- Drives the first turning joint of a robot's wrist.
- Datum: rear face of the bearing block; forward is positive, in mm.
- Two needle bearings, 20 × 37 × 23, lie at 8 to 31 and 34 to 57. A hardened seal ring, 20 × 25, sits at −4.5 to 8. All are pressed on from behind, then two 1 mm shims and a snap ring for a 19 mm groove.
- Behind −10, a tubular shaft with a 16 mm bore clamps over the pinion and a 5 × 5 × 22 key.
- Gear: module 1.5, 84 teeth, 20°, face from 96 to 108, centre distance 78.
- Two more gears of that size turn on the same axis, at 60 to 72 and 78 to 90. Their tips pass 13.5 from the pinion's axis.
- The pinion floats 1 mm each way as the arm warms.
- Torque: 18 N m rated, 50 N m peak, reversing.
- Grease at the teeth.
- 80 a year.

The distance gives 2 × 78 / 1.5 − 84 = 20 teeth. They are 14 mm wide, 1 mm more than the gear at each end, so the float never shortens the contact.

At peak the teeth carry 50 / 0.015 = 3,330 N and bend at 3,330 / (12 × 1.5 × 0.32) = 580 MPa. Soft steel would not last, so the pinion is 16MnCr5, hobbed, case-hardened and ground on its seats.

The gear lies well ahead of the block, so the shank is loaded too. The full tooth force, 3,550 N, acts 56.5 mm from the front bearing's middle and gives 255 MPa in the 20 mm journal. Ahead of the bearing the shank grows to 24 mm. That adds stiffness and forms the shoulder for the inner ring. In a sharp corner at this shoulder a crack could start: at peak the bending is 3,550 × 45 / 785 = 203 MPa and reverses with every turn. So the corner has a ground radius of 0.3 mm, the most that the ring's chamfer clears. The stress there is still about 2.8 × 203 = 570 MPa, below the 650 MPa or so that a hardened case bears in reversal.

Behind the bearings it steps down to 16 mm for the shaft, with a keyway that grips the key. The largest diameter is at the front, so everything slides on from behind.

CAD program (CadQuery, mm):

```python
"""Roll pinion, about its own axis. z points forward; the brief's datum, the rear face of the bearing block, is at z = -260."""

from math import acos, cos, degrees, pi, radians, sin, tan
import cadquery as cq

FORE_LENGTH = 1345
PRESS = 0.04


def polar(r, angle):
    return r * cos(radians(angle)), r * sin(radians(angle))


def half_tooth(module, teeth, r, backlash):
    """Half a tooth's angle at radius r."""
    pitch = module * teeth / 2

    def involute(radius):
        angle = acos(min(pitch * cos(radians(20)) / radius, 1))
        return tan(angle) - angle

    return degrees((pi * module / 2 - backlash) / (2 * pitch) + involute(pitch) - involute(r))


MOTOR_SHAFT = 16
MOTOR_KEY = (5, 10)  # DIN 6885: width, and its top from the axis
FORE_TO = 1085
CARRIER_FROM = FORE_TO - FORE_LENGTH
CARRIER_THICK = 57
CARRIER_TO = CARRIER_FROM + CARRIER_THICK

# Involute teeth of 20 degrees between two heights; a tooth points along x
MODULE, TEETH = 1.5, 20
TEETH_Z0, TEETH_Z1 = -164 - 1, -164 + 12 + 1
BACKLASH = 0.08  # off each tooth: room for the play of the seats, and for what a gear grows and warps when it is hardened
TIP = MODULE * (TEETH + 2)

PINION_BEARING, SHIM, CLIP_THICK = (20, 37, 23), (20.1, 28, 1), 1.2  # NA 5904, in pairs; DIN 988
SEAL_TRACK, PINION_SEAL = (20, 25, 12.5), (25, 40, 7)  # inner ring LR 20 x 25 x 12.5; DIN 3760
SEAL_TRACK_Z = CARRIER_FROM + PINION_SEAL[2] + 1 - SEAL_TRACK[2]
PINION_CLIP_Z = SEAL_TRACK_Z - 2 * SHIM[2] - 0.1 - CLIP_THICK
PINION_SHOULDER = CARRIER_FROM - 10
SEAT_FILLET = 0.3  # ground, where the front bearing's seat meets its shoulder; the ring's chamfer clears no more
PINION_TAIL, KEY_Z, KEY_LENGTH = PINION_SHOULDER - 34, PINION_SHOULDER - 18, 22

# The turned blank, with a lead-in on each square edge
lead_in = 0.4
tail_r = MOTOR_SHAFT / 2
seat_r = (PINION_BEARING[0] + PRESS / 4) / 2
collar_r = 24 / 2
clip_r = 19 / 2
tip_r = TIP / 2

blank = (
    cq.Workplane("XZ")
    .polyline([
        (0, PINION_TAIL),
        (tail_r - lead_in, PINION_TAIL),
        (tail_r, PINION_TAIL + lead_in),
        (tail_r, PINION_SHOULDER),
        (seat_r - lead_in, PINION_SHOULDER),
        (seat_r, PINION_SHOULDER + lead_in),
        (seat_r, PINION_CLIP_Z),
        (clip_r, PINION_CLIP_Z),
        (clip_r, PINION_CLIP_Z + CLIP_THICK),
        (seat_r, PINION_CLIP_Z + CLIP_THICK),
        (seat_r, CARRIER_TO),
        (collar_r - lead_in, CARRIER_TO),
        (collar_r, CARRIER_TO + lead_in),
        (collar_r, TEETH_Z0),
        (tip_r - lead_in, TEETH_Z0),
        (tip_r, TEETH_Z0 + lead_in),
        (tip_r, TEETH_Z1 - lead_in),
        (tip_r - lead_in, TEETH_Z1),
        (0, TEETH_Z1),
    ])
    .close()
    .revolve(360, (0, 0, 0), (0, 1, 0))
    .edges("%CIRCLE")
    .filter(lambda e: abs(e.radius() - seat_r) < 0.001 and abs(e.Center().z - CARRIER_TO) < 0.001)
    .fillet(SEAT_FILLET)
)

# What the hob takes out of the blank
root_r = tip_r - 2.25 * MODULE
radii = [root_r + (tip_r - root_r) * k / 5 for k in range(6)]
gaps = cq.Workplane("XY", origin=(0, 0, TEETH_Z0)).circle(tip_r + 1)
for k in range(TEETH):
    rising, falling = [
        [polar(r, 360 * k / TEETH + side * half_tooth(MODULE, TEETH, r, BACKLASH)) for r in radii[::-side]]
        for side in (-1, 1)
    ]
    gaps = gaps.lineTo(*rising[0]) if k else gaps.moveTo(*rising[0])
    gaps = (
        gaps.spline(rising[1:], includeCurrent=True)
        .lineTo(*falling[0])
        .spline(falling[1:], includeCurrent=True)
    )
gaps = gaps.close().extrude(TEETH_Z1 - TEETH_Z0)

# DIN 6885, P9: the key is pressed in
key_slot = (
    cq.Workplane("YZ", origin=(MOTOR_KEY[1] - 5, 0, KEY_Z))
    .slot2D(KEY_LENGTH - PRESS / 2, MOTOR_KEY[0] - PRESS / 2, 90)
    .extrude(4)
)

result = blank.cut(gaps).cut(key_slot)
```
